Inside the 1.5 mm steel cover of a motor starter, a bracket carries the catch that keeps the cover shut while the switch is on; 1,500 are needed a year. Seen from the front, and measured from the axis of the catch's 8 mm spindle and the cover's front face, the catch lies 18 mm back and turns 30 degrees, and its 7 mm rivet, 32 mm from the axis, swings from 52 to 82 degrees below the horizontal on the right, with its head 3.4 mm in front of the catch. The return spring, 6 mm thick and centred 18 mm back, is anchored 36 mm left of the axis and 22 mm above it, and a 150 N pull at the cover's free edge loads the catch with 210 N away from the cover, 37 mm right of the axis and 32 to 46 mm below it.

The bracket must guide the spindle, limit the catch's turn and pass the pull on the cover into its skin. It is one 3 mm plate of DC01, laser-cut and bent to a Z. This mild steel bends and spot-welds well, and the bracket is painted with the cover.

- **Deck:** it lies 14.8 to 17.8 mm behind the cover's face, 0.2 mm clear of the catch. Its 8.4 mm hole is the spindle's second bearing.
- **Slot:** a curved slot 7.3 mm wide takes the rivet. Its ends stop the catch at both ends of the 30 degrees, and the rivet's head bears on its edges when the cover is pulled.
- **Leg:** it stands 46 mm below the axis, close to the level where the catch is loaded, so the 210 N has little leverage on the bends.
- **Top edge:** the deck ends 12 mm above the axis, because the spring's coils lie in its plane from 19 mm up. Only a 10 mm tab rises beside them to the anchor.

The part in build123d (millimetres):

```python
"""Catch bracket."""

from build123d import *

SKIN = 1.5
PLATE = 3
PLAY = 0.2
PIVOT_HOLE = 7.3
SPRING_SPAN = 36
SPRING_EYE = 5
SPRING_HOLE = 3
DEFEAT = 30
DEFEATER_HOLE = 8.4
CATCH_Y = 18
CATCH_TAIL = 22
CATCH_STOP = 32
CATCH_ANGLE = -52
DOWN = (Align.CENTER, Align.CENTER, Align.MAX)


def bores(d, depth, places):
    """Holes down from each place in the part at hand."""
    with Locations(*places):
        Cylinder(d / 2, depth, align=DOWN, mode=Mode.SUBTRACT)


def arm(p, q, width):
    """A round-ended bar from p to q in the sketch at hand."""
    SlotCenterPoint((Vector(p) + Vector(q)) / 2, q, width)


def strip(plane, points, t, radius, width):
    """Bent strip along a middle line, half its width to each side of the plane."""
    with BuildSketch(plane) as section:
        for side in (Side.LEFT, Side.RIGHT):
            with BuildLine():
                FilletPolyline(*points, radius=radius)
                offset(amount=t / 2, side=side)
            make_face()
    extrude(section.sketch, width / 2, dir=plane.z_dir, both=True)


with BuildPart() as bracket:
    foot, deck, left, right = -SKIN - PLATE / 2, PLAY - CATCH_Y + PLATE / 2, -SPRING_SPAN - SPRING_EYE, 28
    strip(Plane.YZ.offset((left + right) / 2), [(-69, foot), (-46, foot), (-46, deck), (12, deck)], PLATE, 1.5 * PLATE, right - left)
    with BuildSketch(Plane.XY.offset(PLAY - CATCH_Y)):
        arm((-SPRING_SPAN, 0), (-SPRING_SPAN, CATCH_TAIL), 2 * SPRING_EYE)
    extrude(amount=PLATE)
    with BuildSketch(Plane.XY.offset(PLAY - CATCH_Y)):  # the catch's rivet stops at the slot's ends and bears a pull on the cover
        SlotArc(CenterArc((0, 0), CATCH_STOP, CATCH_ANGLE - DEFEAT, DEFEAT, mode=Mode.PRIVATE), PIVOT_HOLE)
    extrude(amount=PLATE, dir=(0, 0, 1), mode=Mode.SUBTRACT)
    for d, at in ((DEFEATER_HOLE, (0, 0)), (SPRING_HOLE, (-SPRING_SPAN, CATCH_TAIL))):
        bores(d, CATCH_Y, [at])

result = bracket.part
```
